The buyer sees and grips this piece first: the top cover of a pocket quadcopter. It comes off by hand for service and carries the product's colour. Sizes in mm, z from the ground, origin at the centre, nose toward -y.

- It rests on the lower shell's rim: half width 12.2 amidships; height 18.0 at the nose, 20.8 amidships, 18.3 at the tail.
- The lower shell's nose wall, 0.7 thick, closes the front and stands up inside this piece's front edge, to about z = 21.4. Its face leans 27.5° forward, from y = -30.5 at the rim to -32.1 at its top.
- The frame inside has two sprung hooks, 2.4 wide at y = -3. Their tips are at x = ±10.7 and their undersides rise from z = 19.05 to 19.33.
- Four shoulders of 4.5 radius about (±16.8, ±19.5) cut into its flanks, up to z = 24.5.
- Two 3 mm lamps at x = ±7.4, z = 22 shine forward from y = -21.4 and must show.
- A charge socket, 4.25 wide, z 16.9 to 20.4, opens at the tail.
- Frame posts reach z = 24.8 at (0, ±15.3).
- Top below z = 30.
- A hand presses down with 20 N.
- 300,000 a year.

Gloss and colour without paint point to ABS, injection moulded against a polished cavity. The wall is 0.96 mm.

The back is crowned by 0.7 mm between two creases, and the flanks bulge. The hand's 20 N goes down the flanks to the rim, which sits on the lower shell between the shoulders and overhangs it there by 0.1 mm. The strength under that press is still to be tested. The top comes to z = 29.9.

Two loops, 4.6 mm wide and about 1 mm thick, reach down to z = 18.1 and snap over the hooks. The hooks do the springing, so the loops can be stout. Their windows lie across the mould's draw, so two slides under the rim form them.

Arches clear the shoulders by 0.1 mm. Diamond openings of 3.0 x 4.1 mm with bevelled edges show the lamps. The tail is notched round the upper part of the charge socket.

The part in CadQuery (millimetres):

```python
"""Canopy."""

import math
import cadquery as cq

PIVOT_X, PIVOT_Y = 16.8, 19.5
WALL, HOOD_WALL = 0.7, 0.96  # nylon frame and belly, ABS canopy
DRAFT = 1
ROWS = [
    (-33, 7.1, 20.5, 9.1, 17.3, 7.5),
    (-22, 8.7, 25.8, 11.4, 19.8, 9.8),
    (-11, 9.5, 28.4, 12.1, 20.7, 10.6),
    (0, 9.7, 29.2, 12.3, 20.8, 10.8),
    (11, 9.5, 28.6, 12.1, 20.6, 10.6),
    (22, 8.6, 26.2, 11.2, 19.6, 9.8),
    (33, 7.0, 21.8, 9.3, 17.7, 7.6),
]
CROWN = 0.7
END_RADIUS = 90  # nose and tail bulge a little in plan
NOSE_Y, LENS_Z, NOSE_LEAN = -28.2, 13.6, 27.5
TAIL_Y = 29.9
TAIL_Z = 18.3
HOOD_LEAN = 7
NOSE_LIP = 0.6  # the canopy's edge over the nose face
LAMP_X, EYE_Y, EYE_Z = 8.0, -26.0, 24.2
EYE_WIDTH, EYE_LENGTH, EYE_BEVEL = 3.0, 4.1, 0.4
LOOP_X, LOOP_Y, LOOP_WIDTH, LOOP_THICK, LOOP_BOTTOM = 10.2, -3, 4.6, 1.05, 18.1  # the canopy's two snap loops
HOOK_WIDTH = 2.4
HOOK_Z = 19.1
CHEEK_RADIUS, CHEEK_SWEEP, CHEEK_FLARE = 4.5, 30, 4  # its flanks open by the flare toward the body
CHEEK_ROOT = 9.3
SEAM_Z = 21.0
CHEEK_TOP = 24.25
CHEEK_SLOPE, CHEEK_CROWN = 1.5, 16
UPPER_ROUND = 2.4
BOARD_THICK = 0.6
CHARGE_MOUTH_Y = 29.3
CHARGE_WIDTH = 4.25
CHARGE_HEIGHT = 3.5
BOARD_Z = SEAM_Z - BOARD_THICK


def tan(degrees):
    return math.tan(math.radians(degrees))


def polar(radius, degrees):
    angle = math.radians(degrees)
    return cq.Vector(radius * math.cos(angle), radius * math.sin(angle), 0)


def leaning(y, z, lean, way):
    """The plane of an end face that looks along way * y and down by lean; its y runs up the face."""
    return cq.Plane(origin=(0, y, z), xDir=(-way, 0, 0), normal=(0, way, -tan(lean)))


NOSE = leaning(NOSE_Y, LENS_Z, NOSE_LEAN, -1)
HOOD_TAIL = leaning(TAIL_Y, TAIL_Z, -HOOD_LEAN, 1)


def behind(face, depth=0.0):
    """All that lies more than depth behind a bulging end face."""
    return (
        cq.Workplane(face)
        .transformed(rotate=(90, 0, 0), offset=(0, 0, -END_RADIUS))
        .cylinder(160, END_RADIUS - depth)
    )


def under_rim():
    """All that lies under the arched seam between canopy and belly."""
    seam = [(y, z) for y, _, _, _, z, _ in ROWS]
    return (
        cq.Workplane("YZ")
        .spline(seam)
        .lineTo(80, seam[-1][1])
        .lineTo(80, -40)
        .lineTo(-80, -40)
        .lineTo(-80, seam[0][1])
        .close()
        .extrude(80, both=True)
    )


def hood(inset=0.0, skirt=0.5):
    """The canopy's form, inset under its outside: a crowned back between two creases, and full flanks."""
    sections = []
    for k, (y, crease_x, crease_z, rim_x, rim_z, _) in enumerate(ROWS):
        before, after = ROWS[max(k - 1, 0)], ROWS[min(k + 1, len(ROWS) - 1)]
        drop = inset * math.hypot(1, (after[2] - before[2]) / (after[0] - before[0]))
        rise = crease_z - rim_z
        crease = (crease_x - 0.5 * inset, crease_z - 0.95 * drop)
        knee = (rim_x - inset - rise * tan(2), rim_z + (0.3 + 0.038 * rise) * rise - 0.45 * drop)
        rim = (rim_x - inset, rim_z - skirt)
        section = (
            cq.Workplane("XZ", origin=(0, y, 0))
            .moveTo(*rim)
            .bezier([knee, crease], includeCurrent=True)
            .threePointArc((0, crease_z + CROWN - drop), (-crease[0], crease[1]))
            .bezier([(-knee[0], knee[1]), (-rim[0], rim[1])], includeCurrent=True)
            .close()
        )
        sections.append(section.val())
    return cq.Workplane(obj=cq.Solid.makeLoft(sections))


def cheek_outline(inset, root, z):
    """Plan of the rear left shoulder: round about the pivot, and widening to the body at x = root."""
    pivot, radius = cq.Vector(PIVOT_X, PIVOT_Y, 0), CHEEK_RADIUS - inset
    outer_way, inner_way = CHEEK_SWEEP - CHEEK_FLARE, CHEEK_SWEEP + CHEEK_FLARE
    outer, inner = pivot + polar(radius, outer_way + 90), pivot + polar(radius, inner_way - 90)
    tip = pivot + polar(radius, CHEEK_SWEEP)
    return (
        cq.Workplane("XY", origin=(0, 0, z))
        .moveTo(inner.x, inner.y)
        .threePointArc((tip.x, tip.y), (outer.x, outer.y))
        .lineTo(root, outer.y - (outer.x - root) * tan(outer_way))
        .lineTo(root, inner.y - (inner.x - root) * tan(inner_way))
        .close()
    )


def cheek_top():
    normal = polar(tan(CHEEK_SLOPE), CHEEK_SWEEP) + cq.Vector(0, 0, 1)
    return cq.Plane(origin=(PIVOT_X, PIVOT_Y, CHEEK_TOP), xDir=polar(1, CHEEK_SWEEP - 90), normal=normal)


def upper_cheek(inset=0.0, root=CHEEK_ROOT, skirt=0.0):
    """The rear left upper cheek as a solid: crowned across, falling toward its tip and well rounded."""
    crown = (
        cq.Workplane(cheek_top())
        .transformed(rotate=(90, 0, 0), offset=(0, 0, -CHEEK_CROWN))
        .cylinder(40, CHEEK_CROWN - inset)
    )
    return (
        cheek_outline(inset - skirt * tan(DRAFT), root, SEAM_Z - skirt)
        .extrude(6 + skirt, taper=DRAFT)
        .intersect(crown)
        .faces(">Z")
        .edges("not <X")
        .fillet(UPPER_ROUND - inset)
    )


def charge_notch():
    """The opening round the charge socket, half in the belly's tail and half in the canopy's."""
    return cq.Workplane(origin=(0, CHARGE_MOUTH_Y, BOARD_Z - CHARGE_HEIGHT / 2)).box(
        CHARGE_WIDTH + 0.45, 4, CHARGE_HEIGHT + 0.4
    )


def diamond_bevel():
    """The flared mouth of the left lamp opening, square to the canopy."""
    skin = cq.Plane(origin=(LAMP_X, EYE_Y, EYE_Z), xDir=(1, 0, -tan(20)), normal=(tan(20), -tan(23), 1))
    sections = [
        cq.Workplane(skin).workplane(offset=height).polyline(diamond(grow)).close().val()
        for height, grow in ((-EYE_BEVEL - 0.25, 0.85), (0.7, 1.95))
    ]
    return cq.Workplane(obj=cq.Solid.makeLoft(sections))


def diamond(grow=1.0):
    across, along = grow * EYE_WIDTH / 2, grow * EYE_LENGTH / 2
    return [(across, 0), (0, along), (-across, 0), (0, -along)]


def nose_rebate(clear=0.1):
    """The step inside the canopy's front edge that takes the nose wall."""
    return hood(NOSE_LIP - clear, 1.2).cut(behind(NOSE, WALL + clear))


def loop_window():
    """The window of the left snap loop, which a slide forms from under the rim."""
    return cq.Workplane(origin=(LOOP_X - 0.5, LOOP_Y, HOOK_Z - 0.02)).box(
        LOOP_THICK + 1, HOOK_WIDTH + 0.4, 1.6, centered=(False, True, False)
    )


def cheek_arch():
    return upper_cheek(-0.1, CHEEK_ROOT - 0.3, 3)


foot, outer = LOOP_X + 0.1, LOOP_X + LOOP_THICK
loop = (
    cq.Workplane("XZ", origin=(0, LOOP_Y, 0))
    .polyline([
        (foot, LOOP_BOTTOM), (outer - 0.03, LOOP_BOTTOM), (outer, SEAM_Z), (outer + 0.4, SEAM_Z + 0.4),
        (outer - 0.1, 25.2), (LOOP_X - 0.1, 27.5), (LOOP_X, LOOP_BOTTOM + 0.2),
    ])
    .close()
    .extrude(LOOP_WIDTH / 2, both=True)
    .cut(loop_window())
)
room = hood(HOOD_WALL, 1).intersect(behind(HOOD_TAIL, HOOD_WALL))
canopy = (
    hood()
    .intersect(behind(HOOD_TAIL))
    .faces(">Y")
    .edges("not <Z")
    .fillet(HOOD_WALL)
    .intersect(behind(NOSE))
    .cut(room)
    .cut(under_rim())
    .cut(nose_rebate())
    .cut(charge_notch())
)
# Arches over the shoulders
rear_left = cheek_arch()
rear_right = rear_left.mirror("YZ")
for arch in (rear_left, rear_right, rear_left.mirror("XZ"), rear_right.mirror("XZ")):
    canopy = canopy.cut(arch)
# Lamp openings
lamp = cq.Workplane(origin=(LAMP_X, EYE_Y, EYE_Z)).polyline(diamond()).close().extrude(5, both=True)
bevel = diamond_bevel()
canopy = canopy.cut(lamp).cut(lamp.mirror("YZ")).cut(bevel).cut(bevel.mirror("YZ"))
# Two loops that snap over the frame's hooks
canopy = canopy.union(loop).union(loop.mirror("YZ"))

result = canopy
```
